Each large tank of a drinks machine has a lid that bar staff lift off to refill, often with sticky hands. You're designing its inner body, 800 a year.

The tank is a clear plastic tube, outside Ø100, bore Ø94, with a flat top edge; call that edge z = 0. The lid just lies on it. A thin metal dome goes over your part: its flat middle, Ø26 with a 6.5 mm hole, sits on top, and its edge hangs 5 mm lower at radius 50. A knob with an M6 stem clamps the dome and reaches 14.2 mm below the dome's seat.

The tank drains by gravity, so air must get in while dust and flies stay out. Drink may stand up to z = −12. Spirits, citrus and syrup touch the part, and it is washed daily.

Acetal stands up to spirits and daily washing, takes a thread and slides easily in the tube. At 800 a year it is turned from bar in two chuckings.

The plug is Ø92.4, 0.8 mm clear of the bore all round, so a sticky lid still lifts. It goes 8 mm deep, which keeps it on the tube when knocked and above the drink. A rim of Ø98 × 2 mm rests on the tube's edge.

A Ø24 boss carries the dome at z = 7.2. The dome's edge then hangs at about 2.2, just above and outside the rim, and leaves a narrow gap for air. From there air enters through a 1.5 mm vent, 20 mm off the axis and covered by the dome.

The M6 thread runs through the full 15.2 mm. The stem ends 1 mm short of the underside, so no metal stands out into the tank.

The part in build123d (millimetres):

```python
"""Lid plug."""

from build123d import *

LARGE_D = 100
TUBE_WALL = 3
LID_PLAY, LID_DEPTH, LID_RIM, LID_BOSS_D, LID_BOSS_H = 1.6, 8, 2, 24, 7.2
VENT_D, VENT_AT = 1.5, 20
KNOB_THREAD = 6


def half_section(*points):
    """The outline (radius, z) of a round piece."""
    with BuildSketch(Plane.XZ) as section:
        Polygon(*points, align=None)
    return section.sketch


r, plug = LARGE_D / 2, (LARGE_D - LID_PLAY) / 2 - TUBE_WALL
with BuildPart() as lid:
    revolve(half_section((0, -LID_DEPTH), (plug - 1, -LID_DEPTH), (plug, 1 - LID_DEPTH), (plug, 0), (r - 1, 0), (r - 1, LID_RIM),
                         (LID_BOSS_D / 2, LID_RIM), (LID_BOSS_D / 2, LID_BOSS_H), (0, LID_BOSS_H)), Axis.Z)
    Hole(KNOB_THREAD / 2)
    with Locations((0, VENT_AT)):
        Hole(VENT_D / 2)  # breathes under the dome

result = lid.part
```
